Two 18650 cells lie side by side with opposite poles flush at the same end. This part joins those poles in series and also brings their voltage to a circuit board below.

1. Cell axes are 20.6 mm apart; cell diameter is 18.4 mm. The positive pole is a button 8 mm across and 0.4 mm high. The can's rim round it is negative, and is covered by a glued card ring, 18 mm outside, 10 mm inside and 0.25 mm thick.
2. The board is 1.6 mm thick, its underside 15.5 mm below the axes. Its slot, 3.8 x 0.7 mm, is straight below one of the axes, beside the cell's end face. The joint is soldered and may stand out 1 mm underneath.
3. Between the cells' ends and the next part there is 0.4 mm after the insulation.
4. It carries 12.5 A for 75 s from cell to cell, and only a small measuring current to the board.
5. Cooling air passes between the cells and should not be blocked more than necessary.
6. 150,000 are needed a year.

With 0.4 mm of depth I choose strip of 0.3 mm, and get the section from width: 12 mm gives 3.6 mm², or 3.5 A/mm² at 12.5 A. In copper that warms by about 4.5 °C in 75 s even with no cooling; nickel would reach about 16 °C. Nickel plating on the copper helps both laser welding and soldering.

The bridge is 32.6 mm long, so it reaches 6 mm past each cell's axis and gives the weld spots room. Only a measuring current goes down to the board, so the tail narrows to 3 mm. It hangs under one cell, not in the gap, and leaves the air its way. Its tip stands 0.8 mm below the board for the solder. At the positive pole the strip and its tail cross the can's negative rim, and touching it would short the cell. The card ring must therefore be in place before the link is welded, and the weld spots there must stay on the button.

The part is flat, with every corner at R1, so a die blanks it from coil in one stroke. Tumbling removes the burrs that could cut the insulation.

The part in FreeCAD (millimetres):

```python
"""Link. Joins two cells; its tail, under one of them, carries their voltage to the board.

Drawn flat, with y up and the origin on the axis of the cell above the tail.
SEAM_Z (the cell axes) and TAIL_Z (the tail's tip) are heights above the underside of the case.
"""

import FreeCAD as App
import Part
from FreeCAD import Vector

SEAM_Z = 18.5
CELL_PITCH = 20.6
STRIP_T, STRIP_W, TAIL_W, TAIL_Z = 0.3, 12, 3, 2.2


def link_corners():
    half, end, tail, tip = STRIP_W / 2, CELL_PITCH + STRIP_W / 2, TAIL_W / 2, TAIL_Z - SEAM_Z
    return [(-half, half), (-half, -half), (-tail, -half), (-tail, tip), (tail, tip), (tail, -half), (end, -half), (end, half)]


corners = [Vector(x, y, -STRIP_T / 2) for x, y in link_corners()]
outline = Part.makePolygon(corners + corners[:1])
link = Part.Face(outline).extrude(Vector(0, 0, STRIP_T))
upright = [e for e in link.Edges if e.BoundBox.ZLength > STRIP_T / 2]
link = link.makeFillet(1, upright)

result = link
Part.show(result)
```
